The robot carries its charging lead coiled on its front panel, wound round two holders 348 mm apart. Design the holder; the same piece is used left and right, 4,000 a year.

The lead is rubber, 7 mm thick, and makes three turns. Where they pass the holder they run upright, side by side, 7.4 mm apart, with the middle turn on the datum. Staff wind and unwind it daily with one hand, often roughly, and it must not drop off when the robot jolts over a sill.

The panel is flat here and 3 mm thick. It has two screw holes 18.6 mm from the datum toward the robot's middle, 5 mm above and below it, reached from behind. The bumper stands 18 mm out from the panel and must be what touches an obstacle first. When struck in the middle it gives 8 mm, and 3 mm more on its rubber buffers in a hard blow. Struck in front of a holder it turns, and gives 11 mm there, or 16 mm in a hard blow. The part shows, and is wiped wet.

Three turns 7.4 mm apart need about 22 mm. The cleat is a hook: a root on the coil's inner side, and a plate reaching outward over the turns. The root ends 11.4 mm from the datum. A small bead under the plate starts 11.3 mm out on the other side, so the three turns just fill the space between them.

The space under the plate is 7 mm high, and the bead takes 1 mm of that. Each turn has to be squeezed past it, and stays put on a jolt.

It's dark ABS, injection moulded. The space under the plate is open at three sides and to the panel, so the mould needs no slide. The whole piece is 45 × 26 mm and 10 mm high, with rounded edges. The bumper stands out 18 mm, so it touches first. But a post just in front of the cleat turns the bumper, which pressed in leads the panel there by only 7 mm, or 2 mm in a hard blow. The post then hits the cleat too.

Two 2.9 mm screws come from behind into bosses inside the root, so none shows. The root is hollow to avoid sink marks. The wall beside the turns is 1.5 mm at the panel, with 1° of draft on both faces, so that it meets the 3 mm plate at under 1.8 mm, 0.6 of the plate's thickness. With 3° and 4° of draft, a wall of 1.9 mm at the panel would grow to 2.7 mm, and a mark would show. The bosses are 5.8 mm across at the panel, with 0.5° of draft, which keeps their walls under 1.8 mm too, where they stand free. The walls along the rim start at 1.8 mm, because the rounded edge thins them to about 1.2 mm at the plate; from 1.5 mm they would end below 1 mm.

One thick spot is left. Toward the robot's middle each boss runs into the rim's wall, and at the plate the two together are 2.5 mm thick, so a mark may show near that edge. Before the mould is made, the edge must move 2 mm further toward the robot's middle, which leaves a gap of 1.5 mm behind the bosses and makes the piece 47 mm long. The model below still lacks this.

The plate is 3 mm thick for rough hands, with a 1 mm radius in the corner where it meets the root. A 50 N tug away from the panel on the outer turn acts 18.7 mm from the root. That is 935 N mm on a section of about 23 × 3 mm, or 27 MPa, and ABS yields at about 40 MPa. A 2.2 mm plate would see 50 MPa.

The thicker plate has a price. The piece is still 8 mm behind the bumper at rest, but a post that turns the bumper reaches it 0.8 mm sooner than it would with a 2.2 mm plate.

The part in CadQuery (millimetres):

```python
"""Cord cleat."""

import math
import cadquery as cq

SIDES = (1, -1)
DRAFT = 1
SMALL_PILOT_D = 2.35  # for 2.9 thread-forming screws
SLIM_BOSS_D, SLIM_DRAFT = 5.8, 0.5  # behind a face that shows: the boss's wall stays under 1.8, 0.6 of the plate, except where it runs into the rim's
CORD_D = 7
CLEAT_SCREWS = [(-18.6, s * 5) for s in SIDES]


def tan(degrees):
    return math.tan(math.radians(degrees))


def oblong(w, h, r):
    return [(a * w / 2, b * h / 2, r) for a, b in ((-1, -1), (1, -1), (1, 1), (-1, 1))]


def wedges(corners):
    """For each corner: its point, the ways to its neighbours, half its angle, its radius."""
    points = [cq.Vector(u, v, 0) for u, v, _ in corners]
    for k, p in enumerate(points):
        a, b = (points[k - 1] - p).normalized(), (points[(k + 1) % len(points)] - p).normalized()
        yield p, a, b, math.acos(a.dot(b)) / 2, corners[k][2]


def outline(corners, z):
    """A closed wire of lines and arcs through corners (u, v, radius)."""
    path = cq.Workplane("XY", origin=(0, 0, z))
    for k, (p, a, b, half, r) in enumerate(wedges(corners)):
        start = p + a * (r / math.tan(half))
        path = path.lineTo(start.x, start.y) if k else path.moveTo(start.x, start.y)
        if r:
            middle = p + (a + b).normalized() * (r / math.sin(half) - r)
            end = p + b * (r / math.tan(half))
            path = path.threePointArc((middle.x, middle.y), (end.x, end.y))
    return path.close().val()


def inset(corners, by):
    """The same outline, moved inward."""
    hand = math.copysign(1, sum(a[0] * b[1] - a[1] * b[0] for a, b in zip(corners, corners[1:] + corners[:1])))
    moved = []
    for p, a, b, half, r in wedges(corners):
        step = by * hand * math.copysign(1, b.cross(a).z)
        q = p + (a + b).normalized() * (step / math.sin(half))
        moved.append((q.x, q.y, max(r - step, 1) if r else 0))
    return moved


def tapered(corners, z, length, angle=DRAFT):
    """A prism that narrows on its way up from z."""
    top = inset(corners, length * tan(angle))
    return cq.Workplane(obj=cq.Solid.makeLoft([outline(corners, z), outline(top, z + length)], True))


def pillow(w, h, r, close, height, start):
    """A rounded plate that closes in toward its top like a quarter ellipse."""
    first, last = math.radians(start), math.radians(85)
    wires = []
    for k in range(6):
        turn = first + (last - first) * k / 5
        rise = (math.sin(turn) - math.sin(first)) / (math.sin(last) - math.sin(first))
        by = close * (math.cos(first) - math.cos(turn)) / (math.cos(first) - math.cos(last))
        wires.append(outline(oblong(w - 2 * by, h - 2 * by, r - by), height * rise))
    return cq.Workplane(obj=cq.Solid.makeLoft(wires))


# A hook, open outward: the lead is wound round the two roots, and each turn is pulled in past a bead.
root = [(-23, -13, 4), (-15, -13, 4), (-11.4, -5, 10), (-11.4, 5, 10), (-15, 13, 4), (-23, 13, 4)]
skin = pillow(46, 26, 4, 2, CORD_D + 3, 6)

hollow = tapered(
    inset([(u + 0.3 * (u > -20), v, r) for u, v, r in root], 1.8),  # leaves 1.8 along the rounded rim, 1.5 beside the turns
    -0.5,
    CORD_D + 0.5,
)

# the turns' space under the plate
bay = (
    tapered([(-18.3, -20, 0), (30, -20, 0), (30, 20, 0), (-18.3, 20, 0), root[3], root[2]], -0.5, CORD_D + 0.5)
    .faces(">Z")
    .edges()
    .fillet(1)  # rounds the corner where the plate meets the root
)

bead = (
    cq.Workplane("XY", origin=(13, 0, CORD_D))
    .rect(3.4, 8)
    .workplane(offset=-1)
    .rect(1.4, 6)
    .loft(ruled=True)
)

boss = cq.Solid.makeCone(SLIM_BOSS_D / 2, SLIM_BOSS_D / 2 + 10 * tan(SLIM_DRAFT), 10)
bosses = cq.Workplane("XY").pushPoints(CLEAT_SCREWS).eachpoint(lambda loc: boss.moved(loc))
pilots = cq.Workplane("XY").pushPoints(CLEAT_SCREWS).circle(SMALL_PILOT_D / 2).extrude(7.4)

room = hollow.union(bay).cut(bead).cut(bosses).union(pilots)

result = skin.cut(room)
```
